- Carries the type, serial number and approvals of a pluggable transceiver.
- Sits in a recess of the plated metal housing: 29.8 x 16.8 mm, corner radius 1.0 mm, 0.15 mm deep.
- The housing slides in and out of a close metal cage, so nothing may stand above the recess or lift at a corner.
- Dry air, case at 0 to 70 °C for years; must stay legible.
- 100,000 a year, put on by hand as the last piece of each plug.

The cage would catch any edge that stands proud, so the thickness comes first: 0.1 mm film in a 0.15 mm recess stays 0.05 mm below the face. White polyester holds its size and print at 70 °C, where paper would yellow and fray.

At 29.4 x 16.4 mm it leaves 0.2 mm all round, enough to place it by hand without riding up the recess's edge. Corners of 0.8 mm radius follow the recess and are slower to peel than sharp ones. It is cut from self-adhesive sheet with a steel-rule die, which suits such a plain outline.

CAD program (CadQuery, mm):

```python
"""Label."""

import cadquery as cq

LABEL_L = 29.4
LABEL_W = 16.4
LABEL_T = 0.1
LABEL_R = 0.8

result = (
    cq.Workplane("XY")
    .rect(LABEL_L, LABEL_W)
    .extrude(LABEL_T)
    .edges("|Z")
    .fillet(LABEL_R)
)
```
